Background: a drone's battery slides into its body like a drawer, between two plates 40 mm apart. The drawer needs a front that closes the gap and carries the latches.

From the centre of the front:

- The battery's face has four M3 threads at (±100, ±8).
- A bought quarter-turn latch sits at each end, its 5 mm shaft at (±133, 0). Its housing lies behind the front and has M3 threads 11.5 mm above and below the shaft.
- The latch comes as one unit, with a 13 mm knob outside and a 13 mm pawl inside that can't be taken off.
- The latches hold a 2 kg battery, 20 N with the craft on end.
- Room: 310 mm wide.
- Opened at every refill, in spray.
- 400 a year.

The awkward requirement is the latch. Its shaft is 5 mm, but it has a wide knob on one side and a pawl on the other, so it can't pass through a closed hole of that size. I therefore open the door's ends: a 6.5 mm slot runs in from each end to the shaft's place at 133 mm. The latch slides in sideways, and two screws through 3.4 mm holes keep it there.

The door is 280 mm long, which leaves 7 mm from the shaft's centre to the end and over 5 mm of material outside the screw holes. Its height is 39.6 mm in the 40 mm gap, which leaves 0.2 mm above and below.

Routed phenolic laminate, 2 mm thick, suits a flat outline with slots and stands the chemicals. Four more holes screw it to the battery, so the two come out together. The load is only 10 N a latch.

CAD program (CadQuery, mm):

```python
"""Pack door. Front or back panel: it is screwed to its pack and comes out with it. A latch slides into each end."""

import cadquery as cq

PANEL_T = 2
M3_CLEAR = 3.4
PANEL_H = 39.6
PACK_SCREWS = (200, 16)
DOOR_HALF = 140
DOOR_SLOT = 6.5
LATCH_X = 133
LATCH_PITCH = 23
CHEEK_R = 2
CORNERS = [(1, 1), (-1, 1), (-1, -1), (1, -1)]


def square(x, y):
    return [(sx * x, sy * y) for sx, sy in CORNERS]


def grid(pitches):
    return square(pitches[0] / 2, pitches[1] / 2)


door = (
    cq.Workplane("XY")
    .box(2 * DOOR_HALF, PANEL_H, PANEL_T, centered=(True, True, False))
    .edges("|Z")
    .fillet(CHEEK_R)
    .faces(">Z")
    .workplane(origin=(0, 0, 0))
    .pushPoints(grid(PACK_SCREWS) + square(LATCH_X, LATCH_PITCH / 2))
    .hole(M3_CLEAR)
    .faces(">Z")
    .workplane(origin=(0, 0, 0))
    .pushPoints([(-DOOR_HALF, 0), (DOOR_HALF, 0)])
    .slot2D(2 * (DOOR_HALF - LATCH_X) + DOOR_SLOT, DOOR_SLOT)
    .cutThruAll()
)

result = door
```
